- A velocity sensor looks down from an underwater vehicle. This part ties it to the frame so that it keeps its alignment with the inertial unit.
- Datum: the sensor's axis. Two titanium angles leave a 300 mm opening across the hull; the part joins both.
- Three pillars, 20 mm across, stand between part and sensor on a 55 mm radius, at 0°, 120° and 240°, with 0° pointing aft. M10 screws run through them from above.
- The sensor's cable leaves on the axis with a plug 15.5 mm across.
- The sensor weighs 11 kg: 216 N at 2 g.
- Surrounding plastic panels move by millimetres at depth and cannot locate it.
- Needed: two a year, for 6,000 m.

Alignment decides this part: the sensor must hang from metal that is one with the frame. A titanium grade 2 plate welded to both angles does that, and the pillars bypass the moving plastic.

It is laser-cut from 10 mm plate, 300 mm across the opening and 150 mm along the hull. The pillars need 65 mm on one side of the axis, so 10 mm remains beyond the furthest.

The three 11 mm holes clear the M10 screws, whose heads clamp plate, pillar and sensor in one stack. A 30 mm centre hole passes the plug easily.

Across the middle, the centre hole and one screw hole leave 109 mm of width. As a simple beam the stress is 216 × 300 / 4 / 1,817 = 9 MPa, so the plate stays far from any permanent bend.

CAD program (build123d, mm):

```python
"""Log tray. The Doppler log, the velocity sensor, hangs from it, so it keeps its line with the inertial unit."""

import math
from build123d import *

CAVITY = 250  # half the width of the frame
WELL_BOLT_R = 55
LOG_TRAY_L = 150
PLATE, ANGLE_LEG = 10, 100
SPAN = CAVITY - ANGLE_LEG  # half the opening between two longerons


def polar(r, degrees):
    return r * math.cos(math.radians(degrees)), r * math.sin(math.radians(degrees))


def well_bolts(x):
    return [(x + a, b) for a, b in (polar(WELL_BOLT_R, angle) for angle in (0, 120, 240))]


with BuildPart() as tray:
    with BuildSketch():
        Rectangle(LOG_TRAY_L, 2 * SPAN)
        Circle(15, mode=Mode.SUBTRACT)
        with Locations(*well_bolts(0)):
            Circle(5.5, mode=Mode.SUBTRACT)
    extrude(amount=PLATE)

result = tray.part
```
